This nut turns a lead screw's rotation into the lift of a wafer cassette. The screw is 1/2-10 Acme, stainless, at up to 450 rpm. The nut closes the lower end of a 48.3 mm column, which is the datum: bore 30.5 mm, three M3 threads on a 38 circle. Above it, a coil spring, 22 outside and 18.4 inside, must have 17 mm of length below a second nut's shoulder at 20 mm up; that nut's neck reaches down to 15. A urethane ring, 26 outside, 19 inside and 4 long, has to hang from the nut with its lower face 16 below the column's end, as the lift's lower bumper. A plate moving with the column stands 24 in front of the axis; from the level of the column's end upward, a boss on it reaches back to 18.5. The load is 85 N, and 550 N if the motor stalls. It runs dry in a cleanroom. Quantity: 300 a year.

Dry running on stainless steel suggests acetal. The nut is turned, with pilot, flange face and thread cut in one chucking, so the thread is square to the column.

It is 28 mm long, which engages nearly ten turns. Each turn bears on π/4 × (12.7² − 10.2²) = 45 mm², about 440 mm² in all: 0.2 MPa in use and 1.3 MPa at a stall.

The 46 mm flange lies under the column's end, so lifting force passes face to face and the screws don't carry it. A full round rim would clear the moving plate by 1 mm, but reach 4.5 mm under the plate's boss with no gap: a boss that sits slightly low would tilt the nut or keep the plate from going on. So the flange has a flat, milled 18 mm in front of the axis, opposite one of the screw holes, which clears the boss by 0.5 mm and the plate by 6 mm. A 30.2 mm pilot, 3 mm high, centres the nut, and the spring stands on it. The 17 mm neck guides the spring inside and ends at 14 mm, 1 mm short of the second nut.

The nose below has a 20.6 mm bead with a groove behind it. The urethane ring is stretched over the bead and stays on.

The part in build123d (millimetres):

```python
"""Lift nut."""

import math
from build123d import *

UP = (0, 0, 1)
ON = (Align.CENTER, Align.CENTER, Align.MIN)
UNDER = (Align.CENTER, Align.CENTER, Align.MAX)
CLEAR = {2: 2.2, 2.5: 2.9, 3: 3.4, 4: 4.5, 5: 5.5, 6: 6.6, 8: 9}
BASE_Z = 236
BASE_T = 38
PAD_H = 2
FLANGE_Z = BASE_Z + BASE_T + PAD_H
LEG_L = 253.5
LEG_Z = FLANGE_Z - LEG_L
HOUSING_RECESS = 2
BEARING_W = 6
SPACER_L = 3.5
BEARING_Z = (SPACER_L - HOUSING_RECESS, 2 * SPACER_L + BEARING_W - HOUSING_RECESS)  # over the bottom plate
SCREW_Z = LEG_Z + BEARING_Z[1] + BEARING_W  # the screw's shoulder
LEAD = 2.54
FLANK = 14.5
ROOT_W = 0.8
NUT_MAJOR, NUT_MINOR, NUT_LEAD_IN = 13.1, 10.2, 1.6  # 1/2-10 Acme, inside
COLUMN_Z = 97
COLUMN_CIRCLE = 38
NUT_SEAT_D = 30.5
NUT_FLANGE_D, NUT_FLANGE_T, NUT_NOSE_D, NUT_NOSE_L, NUT_PILOT_L, NUT_NECK_D, NUT_NECK_L = 46, 5, 26, 14, 3, 17, 14
NUT_FLANGE_FLAT = 18  # in front of the axis; clears the boss on the moving plate
BUMPER_T = 2
BEAD_D, BEAD_L, BUMPER_SEAT_D = 20.6, 0.8, 19.6  # the lower bumper is stretched over a bead on the nut
BUMPER_GROOVE = (BEAD_L - NUT_NOSE_L, BUMPER_T - NUT_NOSE_L)


def seats(points, way):
    """Places on a face that looks along way."""
    return [Plane(origin=point, z_dir=way).location for point in points]


def circle(diameter, count, z, start=90):
    return [(p.position.X, p.position.Y, z) for p in PolarLocations(diameter / 2, count, start).local_locations]


def turned(diameter, start, end, mode=Mode.ADD):
    """A step of a turned piece, along z."""
    with Locations((0, 0, start)):
        Cylinder(diameter / 2, end - start, align=ON, mode=mode)


def drilled(points, way, diameter, depth):
    with Locations(*seats(points, way)):
        Cylinder(diameter / 2, depth, align=UNDER, mode=Mode.SUBTRACT)


def rims(part, end):
    """The round edges at one end along z (0: the lowest, -1: the highest), smallest first."""
    return part.edges().filter_by(GeomType.CIRCLE).group_by(Axis.Z)[end].sort_by(SortBy.RADIUS)


def acme_thread(major, minor, turns):
    """One turn of the groove is cut in one lead of bar, and its flanks are repeated along the screw."""
    mouth = ROOT_W / 2 + (major / 2 + 0.3 - minor / 2) * math.tan(math.radians(FLANK))
    with BuildPart() as groove:
        with BuildLine() as path:
            Helix(LEAD, LEAD, major / 2)
        with BuildSketch(Plane.XZ):
            Polygon((minor / 2, -ROOT_W / 2), (major / 2 + 0.3, -mouth), (major / 2 + 0.3, mouth), (minor / 2, ROOT_W / 2), align=None)
        sweep(path=path.line, is_frenet=True)
    with BuildPart() as turn:
        Cylinder(major / 2, LEAD, rotation=(0, 0, 90), align=ON)
        with Locations(*[(0, 0, k * LEAD) for k in (-1, 0, 1)]):
            add(groove.part, mode=Mode.SUBTRACT)
    ends = turn.faces().filter_by(GeomType.PLANE).sort_by(Axis.Z)
    flanks = turn.faces() - ends
    return Solid(Shell([ends[0], *(Pos(Z=k * LEAD) * face for k in range(turns) for face in flanks), Pos(Z=(turns - 1) * LEAD) * ends[-1]]))


def nut_thread(nut_z, start, end):
    """The room for the screw from start to end of a nut that stands at nut_z, in step with the screw's thread."""
    first, last = math.floor((nut_z + start - SCREW_Z) / LEAD - 0.25), math.ceil((nut_z + end - SCREW_Z) / LEAD + 0.25)
    return Pos(Z=SCREW_Z + first * LEAD - nut_z) * acme_thread(NUT_MAJOR, NUT_MINOR, last - first)


def lift_nut_blank():
    with BuildPart() as blank:
        turned(BEAD_D, -NUT_NOSE_L, BUMPER_GROOVE[0])
        turned(BUMPER_SEAT_D, *BUMPER_GROOVE)
        turned(NUT_NOSE_D, BUMPER_GROOVE[1], -NUT_FLANGE_T)
        turned(NUT_FLANGE_D, -NUT_FLANGE_T, 0)
        turned(NUT_SEAT_D - 0.3, 0, NUT_PILOT_L)
        turned(NUT_NECK_D, NUT_PILOT_L, NUT_NECK_L)
        chamfer(rims(blank, -1), 0.5)
        Hole(NUT_MINOR / 2)
        chamfer([rims(blank, end)[0] for end in (0, -1)], NUT_LEAD_IN)
        drilled(circle(COLUMN_CIRCLE, 3, 0), UP, CLEAR[3], NUT_FLANGE_T)
        with Locations((0, -NUT_FLANGE_FLAT, 0)):  # only the flange reaches out so far
            Box(NUT_FLANGE_D, NUT_FLANGE_D, NUT_FLANGE_D, align=(Align.CENTER, Align.MAX, Align.CENTER), mode=Mode.SUBTRACT)
    return blank.part


blank, thread = lift_nut_blank(), nut_thread(COLUMN_Z, -NUT_NOSE_L, NUT_NECK_L)
with BuildPart() as nut:
    add(blank)
    add(thread, mode=Mode.SUBTRACT)

result = nut.part
```
